- Closes the drive end of a ball-screw axis and holds the servo in line with the screw.
- Datum: x from the servo face, y from the centreline, z from the axis's underside. Channel and bearing housing begin at x 10.
- Servo on z 42: flange 60 square, pilot 50, M5 on a 70 circle at 45°.
- Housing: round nose 49.95 x 4 on the same axis; M4 threads at y ±17, z 15.5 and 68.5.
- Channel, 136 wide: M5 threads at y/z ±60/20 and ±46/6.
- A connector's nose, 29.6 x 8.6, upright at y 39.5, z 43, comes through to the outer face; its ears take M3 at y 50, z 35 and 51.
- The cover behind is 109 wide, top z 76.
- Servo torque 1.27 N m, three times that at peak.
- Indoors; 600 a year.

Servo and screw must share one line. The plate therefore has a single 50 mm bore right through: the servo's pilot enters from outside and the housing's nose from inside, so no offset between two bores adds its error. Only the play of the two fits is left, which at the nose is 0.05 mm on the diameter.

It is milled from 6061-T6 plate, 10 mm thick, which gives the servo's M5 screws 10 mm of thread. The housing's four screws lie under the servo's flange, so their heads are sunk 4.5 mm and the flange sits flat. The channel's screws are sunk 5.5 mm.

The outline is as wide as the channel up to z 60, then steps in to the cover's 109 mm and follows its crown. This covers most of the ends of the side slots.

A 30 x 9 mm window takes the connector with 0.2 mm all round, beyond the edge of the servo's flange. There is a matching window on the other side. The connector's M3 threads are blind, so the outer face stays whole.

The part in CadQuery (millimetres):

```python
"""Motor plate."""

import math
import cadquery as cq

WIDTH = 136
HEIGHT = 76
AXIS = 42  # height of the screw
PLATE_T = 10
PLATE_SHOULDER = 60
COVER_FLAT = 34
COVER_HALF = 54.5
COVER_EDGE = 68.5
END_SCREWS = ((60, 20), (46, 6))  # y, z of the screws in the channel's ends
WINDOW, WINDOW_Y, WINDOW_Z = (30, 9, 3.5), 39.5, 43  # the motor plate's two windows: length, width, radius
PILOT, PILOT_LEAD_IN, MOTOR_PCD = 50, 1, 70  # servo flange 60, at the standard's sizes
HOUSING_SCREW = (17, 26.5)  # y, and z from the screw; set in to clear the servo's holes
SOCKET_EARS = (8, 10.5)
HALF = WIDTH / 2
SIDES = (-1, 1)

PITCH = {3: 0.5, 4: 0.7, 5: 0.8, 6: 1}
CORE = {3: 2.5, 4: 3.3, 5: 4.2, 6: 5}
CLEARANCE = {3: 3.4, 4: 4.5, 5: 5.5, 6: 6.6}
HEAD_SEAT = {4: 8, 5: 10, 6: 11}
CONE = math.tan(math.radians(31)) / 2  # a 118 degree point, for each mm of diameter
LEAD_IN = 0.5
DIAGONALS = (45, 135, 225, 315)


def ring(z, pcd, angles):
    return [(pcd / 2 * math.cos(math.radians(a)), z + pcd / 2 * math.sin(math.radians(a))) for a in angles]


def both(y, z):
    return [(side * y, z) for side in SIDES]


def tapped_hole(size, depth):
    """A blind tapped hole, its mouth at the origin and facing +x."""
    r, core = size / 2, CORE[size] / 2
    drilled = depth + 3 * PITCH[size]
    return (
        cq.Workplane("XY")
        .polyline([
            (0, 0),
            (0, r),
            (-depth, r),
            (-depth, core),
            (-drilled, core),
            (-drilled - CORE[size] * CONE, 0),
        ])
        .close()
        .revolve(360, (0, 0), (1, 0))
    )


end_points = [p for y, z in END_SCREWS for p in both(y, z)]
housing_points = [p for side in SIDES for p in both(HOUSING_SCREW[0], AXIS + side * HOUSING_SCREW[1])]
socket_points = [(PLATE_T, WINDOW_Y + SOCKET_EARS[1], WINDOW_Z + side * SOCKET_EARS[0]) for side in SIDES]

# y, z and radius of the corners on one side
corners = [
    (HALF, 0, 3),
    (HALF, PLATE_SHOULDER, 2),
    (COVER_HALF, PLATE_SHOULDER, 3.5),
    (COVER_HALF, COVER_EDGE, 1),
    (COVER_FLAT, HEIGHT, 10),
]
outline = [(y, z) for y, z, _ in corners] + [(-y, z) for y, z, _ in reversed(corners)]

part = cq.Workplane("YZ").polyline(outline).close().extrude(PLATE_T)
for y, z, radius in corners:
    part = (
        part.edges("|X")
        .filter(lambda e: math.dist((abs(e.Center().y), e.Center().z), (y, z)) < 1e-3)
        .fillet(radius)
    )

# the screw's bore, with a lead-in at each face
part = part.faces("<X").workplane(origin=(0, 0, 0)).pushPoints([(0, AXIS)]).hole(PILOT)
part = part.faces("<X").edges("%CIRCLE").edges(cq.selectors.RadiusNthSelector(-1)).chamfer(PILOT_LEAD_IN)
part = part.faces(">X").edges("%CIRCLE").edges(cq.selectors.RadiusNthSelector(-1)).chamfer(LEAD_IN)

window = (
    cq.Workplane("YZ")
    .rect(WINDOW[1], WINDOW[0])
    .extrude(PLATE_T)
    .edges("|X")
    .fillet(WINDOW[2])
)
for side in SIDES:
    part = part.cut(window.translate((0, side * WINDOW_Y, WINDOW_Z)))

part = (
    part.faces("<X").workplane(origin=(0, 0, 0))
    # channel screws
    .pushPoints(end_points).cboreHole(CLEARANCE[5], HEAD_SEAT[5], 5.5)
    # housing screws
    .faces("<X").workplane(origin=(0, 0, 0))
    .pushPoints(housing_points).cboreHole(CLEARANCE[4], HEAD_SEAT[4], 4.5)
    # servo flange
    .faces("<X").workplane(origin=(0, 0, 0))
    .pushPoints(ring(AXIS, MOTOR_PCD, DIAGONALS)).hole(5)
)

# socket
for point in socket_points:
    part = part.cut(tapped_hole(3, 6).translate(point))

result = part
```
